Design the fixed axle of a hub-motor wheel, 175 mm across. The wheel turns about it, and the motor's stator sits on it.

z runs outward along the axis from the tyre's inner side.

- A clamp grips a nominal 16 mm diameter from z −62 to −14. Its lower jaw is a flat plate, 6 mm from the axis. The axle must not slide either way in it.
- Bearings turn with the wheel: 17 mm bore at z −8 to 2, 15 mm bore at z 44 to 53. Closing the wheel must not load their balls.
- The stator's 20 mm bore sits at z 20 to 38, with a 6 x 6 x 14 mm key centred at z 29.
- A 6 mm cable comes in from the clamp's end. Its leads must come out at z 11, through a bush 7 mm across.
- Load: 650 N upward at z 24, and 15 N m of motor torque.
- Quantity: 24 a year.

I turn it from C45 and grind the seats. Diameters step up from both ends to a 22 mm collar, so each bearing and the stator goes on from its own side.

The bearing seats are 0.01 mm under the bores. The inner rings slide on, and no force passes through the balls when the wheel is closed. The shoulders leave 0.3 mm of end float.

A flat, 6 mm from the axis, meets the clamp's plate and takes the torque. It ends at z −14, where its step stops the axle from moving inward. A circlip groove just behind the clamp, at z −62, stops it outward.

The cable runs in an 8.5 mm bore and leaves by a 7 mm cross hole in the collar. The bore ends at z 15, so the keyed length stays solid.

At the clamp's edge 650 N acts on 38 mm, or 25 N m. The flatted, hollow section there sees about 81 MPa in bending.

CAD program (FreeCAD, mm):

```python
"""Axle."""

import math
import FreeCAD as App
import Part
from FreeCAD import Vector

WHEEL_Y = 126
SHELL_FLOOR = 44
STATOR_SEAT, STATOR_SEAT_Z, KEY, KEY_L, KEY_Z = 20, 20, 6, 14, 29  # DIN 6885 key
OUTER_BEARING, INNER_BEARING = (15, 32, 9, 20.4), (17, 35, 10, 22.8)  # 6002 and 6003: bore, outside, width, inner ring
COVER_FLOOR = 2
AXLE_D, AXLE_FLAT, AXLE_Z0, AXLE_BORE, AXLE_COLLAR, LEAD_EXIT_Z = 16, 6, -66, 8.5, 22, 11
CLAMP_L = 48
CLAMP_Y = 88
AXLE_FLAT_END = CLAMP_Y + CLAMP_L / 2 - WHEEL_Y  # the flat's end stops on the clamp's plate, and a circlip holds the other way
AXLE_GROOVE, AXLE_GROOVE_Z = (15.2, 1.1), AXLE_FLAT_END - CLAMP_L - 1.1  # DIN 471


def spin(profile):
    """Revolves a profile of (radius, z) about z."""
    points = [Vector(r, 0, z) for r, z in profile]
    face = Part.Face(Part.makePolygon(points + points[:1]))
    return face.revolve(Vector(0, 0, 0), Vector(0, 0, 1), 360)


def disc(d, z0, z1):
    return Part.makeCylinder(d / 2, z1 - z0, Vector(0, 0, z0))


def brick(x0, x1, y0, y1, z0, z1):
    return Part.makeBox(x1 - x0, y1 - y0, z1 - z0, Vector(x0, y0, z0))


AXLE_SLIP = 0.01  # g6: the axle stands still under its load, so it slides, greased, into the inner rings and no force passes the balls
AXLE_FLOAT = 0.3
OUTER_SEAT_END = SHELL_FLOOR + OUTER_BEARING[2]
INNER_SEAT_END = COVER_FLOOR - INNER_BEARING[2]
COVER_NOSE = INNER_SEAT_END - 2


def steps(rounds, lead_in=0.5):
    """A shaft's profile from its end inward, through (diameter, from, to), each with a lead-in."""
    profile = []
    for d, a, b in rounds:
        shoulder = not profile or d / 2 - profile[-1][0] > 2 * lead_in
        profile += [(d / 2 - lead_in, a)] * shoulder + [(d / 2, a + math.copysign(lead_in, b - a)), (d / 2, b)]
    return profile


AXLE_INNER = [(AXLE_D - 0.04, AXLE_Z0, COVER_NOSE), (INNER_BEARING[0] - AXLE_SLIP, COVER_NOSE, COVER_FLOOR + AXLE_FLOAT), (AXLE_COLLAR, COVER_FLOOR + AXLE_FLOAT, LEAD_EXIT_Z)]
AXLE_OUTER = [(OUTER_BEARING[0] - AXLE_SLIP, OUTER_SEAT_END, SHELL_FLOOR), (STATOR_SEAT + 0.02, SHELL_FLOOR, STATOR_SEAT_Z), (AXLE_COLLAR, STATOR_SEAT_Z, LEAD_EXIT_Z)]
AXLE_BORE_END, KEY_FLOOR = LEAD_EXIT_Z + 4, STATOR_SEAT / 2 - 3.5
LEAD_EXIT = Part.makeCylinder(7 / 2, AXLE_COLLAR / 2, Vector(AXLE_COLLAR / 2, 0, LEAD_EXIT_Z), Vector(-1, 0, 0))


def make_ring(bore, outside, height):
    return disc(outside, 0, height).cut(disc(bore, 0, height))


def make_keyway():
    r = KEY / 2
    low, high = KEY_Z - KEY_L / 2, KEY_Z + KEY_L / 2

    def at(y, z):
        return Vector(KEY_FLOOR, y, z)

    slot = Part.Wire([
        Part.LineSegment(at(r, low + r), at(r, high - r)).toShape(),
        Part.Arc(at(r, high - r), at(0, high), at(-r, high - r)).toShape(),
        Part.LineSegment(at(-r, high - r), at(-r, low + r)).toShape(),
        Part.Arc(at(-r, low + r), at(0, low), at(r, low + r)).toShape(),
    ])
    return Part.Face(slot).extrude(Vector(KEY, 0, 0))


axle = spin([(0, AXLE_Z0)] + steps(AXLE_INNER, 0.4)[:-1] + steps(AXLE_OUTER, 0.4)[-2::-1] + [(0, OUTER_SEAT_END)])
axle = axle.cut(disc(AXLE_BORE, AXLE_Z0, AXLE_BORE_END))
axle = axle.cut(LEAD_EXIT)
axle = axle.cut(brick(AXLE_FLAT, AXLE_D, -AXLE_D, AXLE_D, AXLE_Z0, AXLE_FLAT_END))
axle = axle.cut(make_ring(AXLE_GROOVE[0], AXLE_COLLAR, AXLE_GROOVE[1]).translated(Vector(0, 0, AXLE_GROOVE_Z)))
axle = axle.cut(make_keyway())

result = axle.removeSplitter()
Part.show(result)
```
